- Stands between the drive's orbiting plate and the platform carrier of an incubator shaker, and passes through the chamber floor.
- Datum: the top of the lower plate, on the column's axis.
- The carrier's flat underside lies 97 mm above it.
- Four M8 bolts run from the carrier down into the lower plate, on a 71.4 mm circle.
- At 64 to 79 mm up, the column passes a fixed round opening of 136 mm bore. It travels round the opening's axis on a 12.7 mm radius.
- A rubber umbrella is held round it from 80 to 93 mm up by a clip for 80 to 100 mm.
- Sideways load, turning at up to 500 rpm: 1,200 N at 190 mm and 350 N at 115 mm.
- Damp air, with water and ethanol splashes.
- 300 a year.

The load bends the foot of the column with 1,200 × 0.19 + 350 × 0.115 = 268 N m. A tube takes this with little moving mass.

I turn it from 6061-T6, 90 mm outside with a 5 mm wall. Its section modulus is 26,900 mm³, so the stress is about 10 N/mm². In the floor opening it keeps 68 − 45 − 12.7 = 10.3 mm at the closest point, and with the rubber round it the column stays within the clip's range.

The bolts run inside the 80 mm bore. Their shanks come within 0.3 mm of the bore and so centre the tube, which needs no spigot, flange or hole of its own.

The ends are faced square at 97 mm. The wall's area is 1,335 mm², so 5 kN in each bolt presses the ends with 15 N/mm², more than bending takes away, and the joint stays shut.

CAD program (CadQuery, mm):

```python
"""Column."""

import cadquery as cq

PLATE_T = 25
ORBIT_Z = 198
COLUMN_D = 90
COLUMN_WALL = 5
CARRIER_Z = 320

COLUMN_Z, COLUMN_TOP = ORBIT_Z + PLATE_T, CARRIER_Z
outer = COLUMN_D
inner = COLUMN_D - 2 * COLUMN_WALL
height = COLUMN_TOP - COLUMN_Z

result = cq.Workplane("XY").circle(outer / 2).circle(inner / 2).extrude(height)
```
